Two fuel hoses enter a brush cutter's plastic tank through a single hole. One part has to seal both hoses and the hole.

Requirements:
- Round hole, 16 mm, in a flat area of the tank; the blow-moulded wall is about 2 mm thick and varies a little.
- Two hoses, 5 mm outside, side by side; one feeds the carburettor, the other returns fuel.
- It is pushed in from outside once the tank is on the engine, with no access from within, and must stay put when a hose is tugged.
- Petrol with oil, vapour, vibration, -10 °C to engine warmth.
- 40,000 a year.

Nitrile rubber resists petrol and can seal by its own squeeze, so no clips or glue are needed. The neck is 17.6 mm across for the 16 mm hole, a squeeze of a tenth. The hose holes are 4.5 mm for 5 mm hoses, and with the hoses in they press the neck outward as well.

Since nobody can reach inside, the part must lock itself. A 20 mm lip behind the wall folds on its way through and springs out. Below it the nose tapers to 15 mm, so it finds the hole. Outside, a 22 mm flange, 3 mm thick, stops it from going in too far. The groove between them is 2.3 mm long, which allows for a wall a little over 2 mm.

The hose holes sit 7.2 mm apart, leaving 2.7 mm of rubber between them. The groove is moulded with two side slides.

CAD program (CadQuery, mm):

```python
"""Tank grommet."""

import cadquery as cq

TANK_WALL = 2
GROMMET_D = 16

HOSE_D, HOSE_X = 5, 3.6

r = GROMMET_D / 2
grommet = (
    cq.Workplane("XZ")
    .polyline([
        (0, 3),
        (r + 3, 3),
        (r + 3, 0),
        (r + 0.8, 0),
        (r + 0.8, -TANK_WALL - 0.3),
        (r + 2, -TANK_WALL - 0.6),
        (r + 2, -TANK_WALL - 1.4),
        (r - 0.5, -6),
        (0, -6),
    ])
    .close()
    .revolve(360, (0, 0), (0, 1))
    .faces(">Z")
    .edges("%CIRCLE")
    .fillet(1)
)
grommet = (
    grommet.faces(">Z")
    .workplane(origin=(0, 0, 3))
    .pushPoints([(HOSE_X, 0), (-HOSE_X, 0)])
    .hole(HOSE_D - 0.5)
)

result = grommet
```
